A robot's forearm is a long, closed tube, so nobody can get a key to screws at the bottom of it. We need an adapter that is bolted to the roll joint first and then takes the forearm from outside. Measure z from the joint's output face toward the forearm.

The joint centres its neighbour on a rim 63.96 mm across that stands behind z = 0. It takes eight M3 cap screws, equally spaced on a 55 mm circle, and has a 3 mm dowel on the same circle, midway between two of them, that stands out to z = 4. In its middle, screw heads within 28 mm diameter stand out to z = 2, and cables come through.

The forearm's bore is 84 mm, from z = 0 to 24. Six countersunk M4 x 12 screws pass its 5 mm wall at z = 12, equally spaced, with the dowel's angle midway between two of them.

Peak torque is 54 Nm, with 100 Nm of bending. Fifty a year.

Everything here is round and concentric, so I turn the hub from 6061-T6 and drill and tap the screw circles afterwards.

The hub is a cup. Its 5 mm web lies on the joint's face, with a 40 mm bore that clears the screw heads and the cables. A recess of 64 mm, 2 mm deep, fits over the joint's rim with 0.04 mm of play and centres the hub. The dowel's hole is 3.1 mm, so the dowel only sets the angle and doesn't fight the rim.

The skirt is 83.88 mm outside, which gives an easy 0.12 mm in the painted casting's bore, and it ends at z = 24 with a chamfer to lead the forearm on. Inside it is 66 mm across, so the M3 heads, which reach out to 60.5 mm, can be tightened.

That leaves a wall of 8.9 mm, tapped right through for the M4 screws, which engage by 6.9 mm. At 54 Nm each of the six carries 54 / 0.042 / 6 = 214 N sideways, or about 28 MPa in its core. The 100 Nm of bending loads them more: up to 100 / 0.042 / 3 = 794 N along the hub's axis on one screw, which makes 822 N with the torque, or about 106 MPa. Even a class 8.8 screw bears over three times that in shear.

The model, in build123d:

```python
"""Roll hub. Here z points into the joint, against the brief's z: the web's face is at z = 0 and the skirt ends at z = -24."""

import math
from build123d import *

ADD = Mode.ADD
CUT = Mode.SUBTRACT
CENTRE, HERE = [(0, 0)], Location()
WAYS = {"x": (1, 0, 0), "y": (0, 1, 0), "z": (0, 0, 1), "-x": (-1, 0, 0), "-y": (0, -1, 0), "-z": (0, 0, -1)}


def spots(at, level, axis="z"):
    """Places whose z points along the axis, at that level on it; at gives the two other coordinates in the order x, y, z."""
    k = "xyz".index(axis[-1])
    return [Location(Plane((*p[:k], level, *p[k:]), WAYS["y" if k == 0 else "x"], WAYS[axis])) for p in at]


def spot(level, axis="z", at=(0, 0)):
    return spots([at], level, axis)[0]


def circle(d, count, start=0, about=(0, 0)):
    turns = [math.radians(start + 360 * k / count) for k in range(count)]
    return [(about[0] + d / 2 * math.cos(t), about[1] + d / 2 * math.sin(t)) for t in turns]


def span(size, middle=0):
    return tuple(sorted(size)) if isinstance(size, tuple) else (middle - size / 2, middle + size / 2)


CLEAR = {2: 2.4, 2.5: 2.9, 3: 3.4, 4: 4.5, 5: 5.5, 6: 6.6, 8: 9, 10: 11}
CAP_HEAD = {2: 3.8, 2.5: 4.5, 3: 5.5, 4: 7, 5: 8.5, 6: 10, 8: 13, 10: 16}  # ISO 4762
LEAD_IN = 0.4
EASY = 0.12


class Module:
    """Sizes of a joint module; z runs inward from its output face"""

    def __init__(self, size, m, outside, mount_circle, split, ring_bore, out_m, out_circle, spline, spline_circle, spline_width, cup, boss, hub_circle, pocket,
                 sensor_z, face_z, floor_z, seat_z, barrel, stator, stator_length, shaft, shaft_bearing, seal, tube, tube_bearing, board, socket_r, web, hub_screws, wire, lead_hole, screw_lengths):
        vars(self).update({k: v for k, v in locals().items() if k != "self"})
        self.boss_z = sensor_z + 3
        self.cup_z = self.boss_z + m + 1
        self.bearing_z = floor_z + 7
        self.stator_z = floor_z + 16
        self.end_z = self.stator_z + stator_length + 5
        self.brake_z = self.end_z + 6
        self.shield_z = self.brake_z + 12
        self.board_z = self.shield_z + 7
        self.top_z = self.board_z + BOARD_THICKNESS
        self.head_face = out_circle + CAP_HEAD[out_m] + 1
        self.nose_z = floor_z - spline_width
        self.air_gap = round((stator + shaft) / 2) - 1
        self.mount_holes, self.hold_holes, self.mount_pin = circle(mount_circle, 8, 22.5), circle(mount_circle, 2), circle(mount_circle, 1, 90)
        self.out_holes, self.sensor_holes, self.out_pin = circle(out_circle, 8, 22.5), circle(out_circle, 2), circle(out_circle, 1, 90)
        self.spline_holes, self.hub_holes = circle(spline_circle, 8), circle(hub_circle, hub_screws, 270 + 180 / hub_screws)
        self.end_holes, self.post_holes = circle((barrel + stator) / 2, 4, 20), circle(board - 9, 4, 45)
        self.lead_holes, self.lead_way = circle(stator - 8, 2, 90), [(0, (stator - lead_hole) / 2 - 1.5)]
        self.flat = shaft / 2 - 1.8
        self.track = shaft + 5
        self.retainer_z, self.retainer_holes = self.bearing_z + 7, circle(shaft_bearing + 5, 4)
        self.tube_bore = tube - 2.5
        self.windows = circle(pocket[0], pocket[2])


BOARD_THICKNESS = 1.6
PIN_D = 3
SIZE_17 = Module(17, m=3, outside=82, mount_circle=74, split=64, ring_bore=46, out_m=3, out_circle=55, spline=60, spline_circle=54, spline_width=7, cup=44, boss=30, hub_circle=22,
                 pocket=(37.5, 6.4, 16), sensor_z=6, face_z=18, floor_z=32, seat_z=36, barrel=66, stator=54, stator_length=18, shaft=25, shaft_bearing=37, seal=37, tube=12, tube_bearing=18,
                 board=64, socket_r=25, web=5, hub_screws=10, wire=1.8, lead_hole=5, screw_lengths=dict(spline=12, hold=16, hub=12, out=20, mount=35))
HUB_D = 84
HUB_LENGTH = 24
HUB_SCREWS = 6


def rod(d, levels, at=CENTRE, axis="z", mode=ADD, on=HERE):
    low, high = span(levels)
    with Locations(*(on * p for p in spots(at, (low + high) / 2, axis))):
        Cylinder(d / 2, high - low, mode=mode)


def holes(d, levels, at=CENTRE, axis="z", on=HERE):
    rod(d, levels, at, axis, CUT, on)


def outline(corners):
    """A sketch through (u, v) or (u, v, r): r rounds that corner, a negative r chamfers it."""
    with BuildSketch() as sketch:
        with BuildLine():
            Polyline(*(c[:2] for c in corners), close=True)
        make_face()
        for size in sorted({c[2] for c in corners if len(c) > 2 and c[2]}):
            tips = [sketch.vertices().sort_by_distance((*c[:2], 0))[0] for c in corners if c[2:] == (size,)]
            fillet(tips, size) if size > 0 else chamfer(tips, -size)
    return sketch.sketch


def turned(*corners, mode=ADD, on=HERE):
    """A profile of (diameter, z), revolved; a third number rounds or chamfers that corner."""
    revolve(on * (Plane.XZ * outline([(c[0] / 2, *c[1:]) for c in corners])), on.z_axis, mode=mode)


def hub_screws(d):
    return [Rot(0, 0, 360 * k / HUB_SCREWS) * spot(d / 2, "x", (0, -HUB_LENGTH / 2)) for k in range(HUB_SCREWS)]


s, c = SIZE_17, -LEAD_IN
with BuildPart() as hub:
    turned((s.ring_bore - 6, 0), (s.split, 0), (s.split, 2, c), (HUB_D - EASY, 2, c), (HUB_D - EASY, -HUB_LENGTH, -0.6),
           (s.split + 2, -HUB_LENGTH, c), (s.split + 2, -s.web), (s.ring_bore - 6, -s.web))
    holes(CLEAR[s.out_m], (-s.web, 0), s.out_holes)
    holes(PIN_D + 0.1, (-s.web, 0), s.out_pin)
    for p in hub_screws(HUB_D):
        holes(4, (-10, 0), on=p)

result = hub.part
```
